The height of a press arm is set by turning this spindle, which also transmits each 59 kN cut. Heights are from the upper face of the main thrust bearing.

- Nut, below: Tr44 x 7, from -307 to -242 at the normal setting, countersunk 4.5 mm at both ends. The spindle moves 25 mm down and 30 up against it, and its thread must stay fully engaged.
- Main bearing 81209: bore 45 mm, 20 high, corner radius 1, rollers out to 34 mm radius. The spindle presses down on it.
- Lifting bearing 51107 with a 1 mm shim: bore 35, together from 20 to 33. The spindle pushes up on it.
- Cap: bore 35, up to 73.
- Handwheel: hub from 86 to 170, bore 25, keyway 8 mm, held by an M16 nut on washers 6.5 mm thick in all.

The spindle stands still while the arm swings round it. Greased; 200 a year.

The cut pulls between nut and main bearing. The weakest place is the thread's relief, 35.6 mm in diameter, where 59,000 / 995 gives 59 MPa. C45 bar is enough, turned in steps that grow from both ends toward one collar.

That collar is 70 mm wide, so it backs the rollers over their full length, and about 20 mm thick, so it fills the space between the two bearings. It presses down on one during the cut and lifts the other afterwards. Its lower corner has a radius of 0.8 mm, which stays inside the main bearing's 1 mm.

The thread is 142 mm long. At the lowest setting its full turns still reach 2.3 mm past the nut's, and at the highest there is more. Both ends are chamfered to below the root, so the thread runs out blunt.

The 25 mm handwheel seat is 83 mm long, 1 mm shorter than the hub, so the M16 nut clamps the hub and not the shaft's shoulder.

The part in build123d (millimetres):

```python
"""Spindle. Its lower end is at z = 0, which puts the main bearing's upper face at z = 357.
The heights among the constants count from the machine's foot, 750 below that end."""

import math
from collections import namedtuple
from build123d import *

Chamfer = namedtuple("Chamfer", "leg")
RUN = 0.06  # off a journal in an H8 bore
SLIP = 0.02  # off a shaft under a keyed hub
BROKEN, BEVEL, NOSE, LEAD = map(Chamfer, (0.5, 1, 1.5, 2))  # edges of cut pieces
PITCH = {4: 0.7, 5: 0.8, 6: 1, 8: 1.25, 10: 1.5, 12: 1.75, 14: 2, 16: 2, 20: 2.5, 44: 7, 84: 2, 13.16: 1.337}
THREAD_RELIEF = {8: (2.5, 1), 12: (3, 1.3), 14: (4, 1.5), 16: (4, 1.5), 44: (14, 4.2), 84: (4, 1.5)}  # its width, and its depth, which is also that of the thread's chamfer
KEY = {8: (7, 4, 3.3, 0.3), 16: (10, 6, 4.3, 0.5)}  # DIN 6885 by width: height, depth in the shaft, in the hub, chamfer
COLUMN_Z1 = 1160
CAP_THREAD_L = 23
Thrust = namedtuple("Thrust", "bore clear outside height corner d count")
MAIN_BEARING = Thrust(45, 47, 73, 20, 1, 9, 14)  # 81209, takes the cut: 255 kN at rest
LIFT_BEARING = Thrust(35, 37, 52, 12, 0.6, 6.35, 19)  # 51107, lifts the arm
SPINDLE_D, SPINDLE_Z0, SPINDLE_THREAD_L, SPINDLE_RELIEF_R = 44, 750, 142, 3  # Tr44 x 7, DIN 103
TR_FLANK, TR_ROOM, TR_PLAY, TR_PILOT = 15, 0.5, 0.15, 3  # its flanks' lean, the room at its roots, its backlash, and its lead-in
TR_LEAN = math.tan(math.radians(TR_FLANK))
SEAT_Z = 1067
SEAT_H = 20
WASHER_SINK = 3
THRUST_SHIM_T = 1
THRUST_PLAY = 0.04
FLANGE_D, FLANGE_R, FLANGE_Z = 70, 0.8, SEAT_Z + SEAT_H + MAIN_BEARING.height  # the spindle's collar
FLANGE_TOP = COLUMN_Z1 - CAP_THREAD_L + WASHER_SINK - THRUST_PLAY - LIFT_BEARING.height - THRUST_SHIM_T
WHEEL_Z = 1193
WHEEL_HUB_H = 84
WHEEL_BORE = 25
WHEEL_KEY_L = 50
WHEEL_KEY_W, WHEEL_KEY_Z = 8, WHEEL_Z + WHEEL_HUB_H / 2
TOP_Z, TOP_M, TOP_THREAD_L = 1300, 16, 20
X = Vector(1, 0, 0)
Z = Vector(0, 0, 1)


def outline(corners):
    """A face through the corners, rounded or chamfered where a corner says so."""
    with BuildSketch() as face:
        Polygon(*[c[:2] for c in corners], align=None)
        for u, v, edge in (c for c in corners if len(c) == 3):
            corner = face.vertices().sort_by_distance((u, v, 0))[0]
            if isinstance(edge, Chamfer):
                chamfer(corner, edge.leg)
            else:
                fillet(corner, edge)
    return face.sketch


def turned(corners, axis=Axis.Z):
    """A revolved outline of (radius, place along Z or Y)."""
    with BuildPart() as part:
        with BuildSketch(Plane.XZ if axis == Axis.Z else Plane.XY):
            add(outline(corners))
        revolve(axis=axis)
    return part.part


def stud_end(d, length):
    """The corners of a thread that runs up to a shoulder at 0, with its relief."""
    (width, depth), r = THREAD_RELIEF[d], d / 2
    return [(0, -length), (r, -length, Chamfer(depth)), (r, -width), (r - depth, -width), (r - depth, 0)]


def cut(*tools):
    add(list(tools), mode=Mode.SUBTRACT)


def key_seat(crown, out, along, width, length, corner=0):
    """A closed keyway in a shaft, DIN 6885."""
    with BuildPart(mode=Mode.PRIVATE) as seat:
        with BuildSketch(Plane(origin=crown, x_dir=along, z_dir=out).offset(-KEY[width][1])):
            SlotOverall(length, width)
        extrude(amount=KEY[width][0])
        if corner:
            fillet(seat.faces().sort_by(Axis(crown, out))[0].edges(), corner)
    cut(seat.part)


def trapezoid(male):
    """The groove of the height screw's thread: the radius and the width at its root, and at its mouth."""
    pitch, out = PITCH[SPINDLE_D], 1 if male else -1
    mean, reach = SPINDLE_D / 2 - pitch / 4, pitch / 4 + TR_ROOM
    return [(mean + out * k * reach, pitch / 2 + TR_PLAY * male + 2 * k * reach * TR_LEAN) for k in (-1, 1)]


def trapezoid_thread(male, start, end):
    """Cuts that groove, right-handed, turn by turn from +x at the height `start`."""
    pitch, (root, mouth) = PITCH[SPINDLE_D], trapezoid(male)
    with BuildPart(mode=Mode.PRIVATE) as turn:
        with BuildLine() as path:
            Helix(pitch, pitch, root[0])
        with BuildSketch(Plane.XZ):
            add(outline([(r, side * width / 2) for (r, width), side in ((root, -1), (mouth, -1), (mouth, 1), (root, 1))]))
        sweep(path=path.line, is_frenet=True)
    for k in range(math.ceil((end - start) / pitch)):
        cut(Pos(0, 0, start + k * pitch) * turn.part)


def spindle_blank():
    """Both ends of its thread are chamfered at 45 degrees to under the root, so that the tooth runs out blunt."""
    shank, main, lift, wheel = SPINDLE_D / 2, (MAIN_BEARING.bore - SLIP) / 2, (LIFT_BEARING.bore - RUN) / 2, (WHEEL_BORE - SLIP) / 2
    (width, depth), thread_end, hub_top = THREAD_RELIEF[SPINDLE_D], SPINDLE_Z0 + SPINDLE_THREAD_L, TOP_Z - TOP_THREAD_L - THREAD_RELIEF[TOP_M][0]
    steps = [(0, SPINDLE_Z0), (shank - depth, SPINDLE_Z0, BEVEL), (shank - depth, SPINDLE_Z0 + TR_PILOT), (shank, SPINDLE_Z0 + TR_PILOT + depth), (shank, thread_end - depth),  # Tr44 x 7
             (shank - depth, thread_end, SPINDLE_RELIEF_R), (shank - depth, thread_end + width, SPINDLE_RELIEF_R), (shank, thread_end + width),
             (shank, SEAT_Z + SEAT_H), (main, SEAT_Z + SEAT_H + LEAD.leg), (main, FLANGE_Z, FLANGE_R),  # 81209
             (FLANGE_D / 2, FLANGE_Z, BEVEL), (FLANGE_D / 2, FLANGE_TOP, BEVEL),
             (lift, FLANGE_TOP), (lift, WHEEL_Z, BEVEL),  # 51107
             (wheel, WHEEL_Z), (wheel, hub_top, BEVEL),
             *[(r, hub_top - z, *edge) for r, z, *edge in reversed(stud_end(TOP_M, TOP_Z - hub_top))]]  # M16
    return turned([(r, z - SPINDLE_Z0, *edge) for r, z, *edge in steps])


with BuildPart() as spindle:
    add(spindle_blank())
    trapezoid_thread(True, 0, SPINDLE_THREAD_L + PITCH[SPINDLE_D] / 2)
    key_seat((WHEEL_BORE / 2, 0, WHEEL_KEY_Z - SPINDLE_Z0), X, Z, WHEEL_KEY_W, WHEEL_KEY_L)

result = spindle.part
```
